A robot drive ends in a bearing ring, and this part couples that ring to the next link so that the two can be parted on site. Take the middle plane of the connection as zero. The bearing ring's face lies at 7.5 mm, with ten M6 threads on an 84 mm circle and a 25 mm centring bore 3.5 mm deep. The next link offers sixteen radial pockets with 30° flanks out to 62 mm radius, one of them 3.2 mm wider, a hole for a 3 mm keying pin at 56.5 mm radius, 191.25° anticlockwise from the wide pocket as seen from the bearing ring, and a matching V lip round an opening of 53 mm radius; a clamp with a 30° groove draws both lips together. A cable tube, 20 mm outside and 17 mm inside, is held on the axis. Peak twist is 330 N m and bending 290 N m, and 8,000 are wanted each year.

Teeth, lip and centring spigot must all run true to one axis, so the flange is turned from 7075-T6, and the teeth are milled after. The strong alloy suits a plate only 6.3 mm thick and teeth that are mated again and again.

Ten screws on 84 mm share the twist: 330/0.042/10 = 786 N each, which their clamping friction holds. Fifteen like teeth, at a mean radius of 58.5 mm, take 330/0.0585/15 = 376 N each. The sixteenth is 2 mm wider, marks the joint's zero and stands clear in its wide pocket, so it doesn't disturb the seating.

A spigot of 24.98 mm, 3 mm high, centres the flange in the bearing ring. The cable tube is bonded in the spigot's bore against a stop, and the hole beyond it keeps the tube's own 17 mm, so the wires meet no step.

CAD program (CadQuery, mm):

```python
"""Large output flange. The connection's middle plane lies at z = -88, and the bearing ring's face above it at z = -80.5."""

import math
import cadquery as cq

CLEARANCE = 6.6  # for M6
LEAD = 0.5
SLIP = 0.02
CLOSE = 0.01  # a side, the play of close centring seats, here of the spigot in the bearing ring
PIN = 3
PIN_SEAT = 3.5


def polar(radius, angle):
    return radius * math.cos(math.radians(angle)), radius * math.sin(math.radians(angle))


def tan(angle):
    return math.tan(math.radians(angle))


FLANK = 30  # of face teeth, V lips and clamps
TEETH, KEY_TOOTH, TOOTH_LENGTH = 16, 2, 7  # the first tooth is wider, and marks the joint's zero
KEY_ANGLE = 180 + 180 / TEETH
KEY_INSET = 5.5
TOOTH_FLOOR = 1.2
TOOTH_TIP = -1.0
POCKET_ROOT = -1.5
V_TIP, V_STEP = 2.7, 3  # half width at the tip, and height, of the two lips
V_ROOT = V_TIP + V_STEP * tan(FLANK)

OUT, BAND = 88, 14
LIP_R = 62
TUBE_R, TUBE_WALL = 10, 1.5
SCREWS, SCREW_CIRCLE = 10, 84

z_race = -OUT + BAND / 2 + 0.5
z_flange = -OUT + TOOTH_FLOOR
z_stop = z_flange + 1.5
hub = TUBE_R + 2.5 - CLOSE


def tooth(angle, flat=0):
    """A radial vee with its tip cut off. The first is wider by a flat."""
    tip = flat / 2 + (TOOTH_TIP - POCKET_ROOT) / tan(FLANK)
    floor = flat / 2 + (TOOTH_FLOOR - POCKET_ROOT) / tan(FLANK)
    return (
        cq.Workplane("YZ", origin=(LIP_R - 12, 0, -OUT))
        .polyline([(-tip, TOOTH_TIP), (tip, TOOTH_TIP), (floor, TOOTH_FLOOR), (-floor, TOOTH_FLOOR)])
        .close()
        .extrude(14)
        .rotate((0, 0, 0), (0, 0, 1), angle)
    )


flange = (
    cq.Workplane("XZ")
    .polyline([
        (TUBE_R - TUBE_WALL + 1, z_flange),
        (LIP_R, z_flange),
        (LIP_R, -OUT + V_TIP),
        (LIP_R - V_STEP, -OUT + V_ROOT),
        (LIP_R - V_STEP, z_race),
        (hub, z_race),
        (hub, z_race + 2.5),
        (hub - LEAD, z_race + 3),
        (TUBE_R + SLIP + LEAD, z_race + 3),
        (TUBE_R + SLIP, z_race + 2.5),
        (TUBE_R + SLIP, z_stop),
        (TUBE_R - TUBE_WALL, z_stop),
        (TUBE_R - TUBE_WALL, z_flange + 1),
    ])
    .close()
    .revolve(360, (0, 0, 0), (0, 1, 0))
)

screw_holes = (
    cq.Workplane("XY", origin=(0, 0, z_flange - 1))
    .polarArray(SCREW_CIRCLE / 2, 0, 360, SCREWS)
    .circle(CLEARANCE / 2)
    .extrude(z_race - z_flange + 2)
)
flange = flange.cut(screw_holes)

# face teeth
vees = tooth(0, KEY_TOOTH)
for k in range(1, TEETH):
    vees = vees.union(tooth(360 * k / TEETH))
ring = (
    cq.Workplane("XY", origin=(0, 0, -OUT))
    .circle(LIP_R)
    .circle(LIP_R - TOOTH_LENGTH)
    .extrude(5, both=True)
)
flange = flange.union(vees.intersect(ring))

# the key pin's seat in the toothed side
key_seat = cq.Workplane("XY", origin=(*polar(LIP_R - KEY_INSET, KEY_ANGLE), z_flange))
flange = flange.cut(key_seat.circle(PIN / 2).extrude(PIN_SEAT))
flange = flange.cut(key_seat.circle((PIN - 0.2) / 2).extrude(PIN_SEAT + 1))

result = flange
```
